- Job: locks a charging plug in a car charger's socket by entering a recess in the plug.
- Datum: the socket's axis; distances run from it toward the flat of the well, which lies at 18.9 mm.
- Guide: a straight slot through plastic, 4.3 mm wide and 2.8 mm deep, from 18.9 to 23.9 mm. The guide's outer end is the stop in the locked position.
- Drive: a 3 mm round pin on a swinging lever. It moves from 34.3 mm (open) to 28.7 mm (locked), and wanders 0.2 mm sideways on the way.
- Open, the bolt must clear the well. Locked, it must reach at least 4.5 mm into it.
- Load: 300 N along the socket's axis, across the slot's 2.8 mm side.
- Damp, unlubricated, -30 to +40 °C.
- 100,000 a year.

A flat part with one hole, loaded hard and often wet: I blank it from 2.5 mm stainless strip and tumble the edges so that it slides.

The shank is 4 mm wide, with 0.15 mm a side in the guide. It ends 15 mm from the drive pin. Open, its tip lies at 19.3 mm, 0.4 mm outside the well; locked, at 13.7 mm, which is 5.2 mm inside. Its corners are rounded to 1.2 mm, to find the plug's recess.

The head is 12 × 9.5 mm. Its shoulders land on the guide when the bolt is locked, so the lever's pin needn't set the depth. A 4.4 × 3.2 mm slot lets the pin wander sideways and leaves only 0.2 mm of play along the stroke.

With 300 N at the middle of the 5.2 mm reach, bending is 300 · 2.6 / (4 · 2.5² / 6) = 187 MPa. Annealed 304 yields near 205 MPa, so the margin is thin and needs a pull test.

The part in CadQuery (millimetres):

```python
"""Lock bolt. The origin is the middle of the drive pin's slot; the tip points to -Y, toward the socket's axis."""

import cadquery as cq

BOLT_T = 2.5
BOLT_W = 4
BOLT_L = 15
BOLT_HEAD = (12, 9.5)
BOLT_SLOT = (4.4, 3.2)

h = BOLT_HEAD[1] / 2

head = (
    cq.Workplane("XY")
    .box(*BOLT_HEAD, BOLT_T, centered=(True, True, False))
    .edges("|Z")
    .fillet(1.2)
)

shank = (
    cq.Workplane("XY", origin=(0, -BOLT_L, 0))
    .box(BOLT_W, BOLT_L, BOLT_T, centered=(True, False, False))
    .edges("|Z and <Y")
    .fillet(1.2)
)

slot = cq.Workplane("XY").slot2D(*BOLT_SLOT).extrude(BOLT_T)

# inner corners between shank and head
bolt = (
    head.union(shank)
    .edges("|Z")
    .edges(
        cq.selectors.BoxSelector(
            (-BOLT_W / 2 - 0.5, -h - 0.1, 0), (BOLT_W / 2 + 0.5, -h + 0.1, BOLT_T)
        )
    )
    .fillet(0.2)
    .cut(slot)
)

result = bolt
```
